Two work lamps stand on the nose of a remote-controlled mower and need a guard against branches. Datum: x forward from the rear axle, y from the centreline, z up from the ground.

- Base: a flat steel cross member, top at z 350, x 738 to 790, with two M10 bolt holes at x 764, y ±100.
- Lamps: each 84 wide and 40 high, centred at y ±200, z 383, from x 754 to 794. They shine forward and are bolted down separately.
- Behind: the deck lift's levers swing forward until a round head of 17 mm radius stands at x 723, z 428.
- Ahead: stay behind the bumper's face at x 810.
- A slotted grille is welded to the front of each guard.
- The guard must come off without disturbing the lamps. 400 machines a year.

Two separate boxes would need four fixings and would have to be lined up. I fold both guards from one strip of 2 mm DC01, with the flat between them lying on the cross member, so two M10 bolts hold everything and the lamps stay in place when it is lifted off.

The strip is 52 mm wide, from x 746 to 798, which covers the lamps' full depth. Its rear edge passes the lever's head by 7 mm: from (746, 422) to (723, 428) is 24 mm, less the 17 mm radius.

Each guard is a hood with three bends and sloping sides, its top at z 422, which leaves 17 mm above the lamp. The open rear gives air to the lamp and a way out for its lead. The outer sides end 1 mm above the base, so only the middle flat seats. Folding goes from the ends inward.

The part in CadQuery (millimetres):

```python
"""Lamp bar. One strip, folded into the two lamp housings and the flat between them. Here x = 0 is the strip's rear edge, which lies 746 forward of the rear axle; y and z are measured from the centreline and the ground."""

import cadquery as cq

SIDES = (-1, 1)  # right, left
CLEAR = {3: 3.4, 4: 4.5, 5: 5.5, 6: 6.6, 8: 9, 10: 11, 12: 13, 20: 20.6}  # clearance holes
SHEET = 2  # covers and their inside bend radius
EDGE_BREAK = 0.3  # on the cut edges of plates and covers too long for the tumbler, which are brushed by hand before folding and coating
NOSE_X = 790
RAIL_TOP = 350
CROSS_W = 52
LAMP_X, LAMP_L = 746, 52
LAMP_TOP = 422
LAMP_BOLT_Y = 100
LAMP_CORNERS = ((254, RAIL_TOP + 1), (281, LAMP_TOP), (160, LAMP_TOP), (118, RAIL_TOP + SHEET))
CROSS_MID = NOSE_X - CROSS_W / 2


def outline(*corners):
    """A flat shape through corners (x, y), or (x, y, radius) where they are round."""
    flat = cq.Sketch().polygon([c[:2] for c in (*corners, corners[0])])
    for c in corners:
        if len(c) > 2:
            flat = flat.reset().vertices(cq.selectors.NearestToPointSelector((*c[:2], 0))).fillet(c[2])
    return flat.reset()


def folded(points, t, radius):
    """The section of a folded sheet whose one face runs through points; the metal lies to the left."""
    ways = [(cq.Vector(*b) - cq.Vector(*a)).normalized() for a, b in zip(points, points[1:])]
    near, far = [], []
    for k, point in enumerate(points):
        before, after = ways[max(k - 1, 0)], ways[min(k, len(ways) - 1)]
        across = cq.Vector(-before.y - after.y, before.x + after.x) * (t / (1 + before.dot(after)))
        radii = [(), ()] if k in (0, len(ways)) else [(radius + t,), (radius,)][:: 1 if before.cross(after).z > 0 else -1]
        near.append((*point, *radii[0]))
        far.append((point[0] + across.x, point[1] + across.y, *radii[1]))
    return outline(*near, *far[::-1])


section = folded([*LAMP_CORNERS, *[(-y, z) for y, z in LAMP_CORNERS[::-1]]], SHEET, SHEET)
bolt_holes = (
    cq.Workplane("XY", origin=(CROSS_MID - LAMP_X, 0, RAIL_TOP))
    .pushPoints([(0, s * LAMP_BOLT_Y) for s in SIDES])
    .circle(CLEAR[10] / 2)
    .extrude(1.5 * SHEET, both=True)
)
bar = cq.Workplane("YZ").placeSketch(section).extrude(LAMP_L).cut(bolt_holes)

# The strip's outline is chamfered on both faces; round holes stay square for their screws and nuts.
long_edges = bar.faces("<X or >X").edges().filter(lambda e: abs(e.Length() - SHEET) > 0.001)
end_edges = bar.edges("|X").filter(
    lambda e: abs(e.Center().y) > LAMP_CORNERS[0][0] - 2 * SHEET and e.Center().z < RAIL_TOP + 2 * SHEET
)
result = bar.newObject(long_edges.vals() + end_edges.vals()).chamfer(EDGE_BREAK)
```
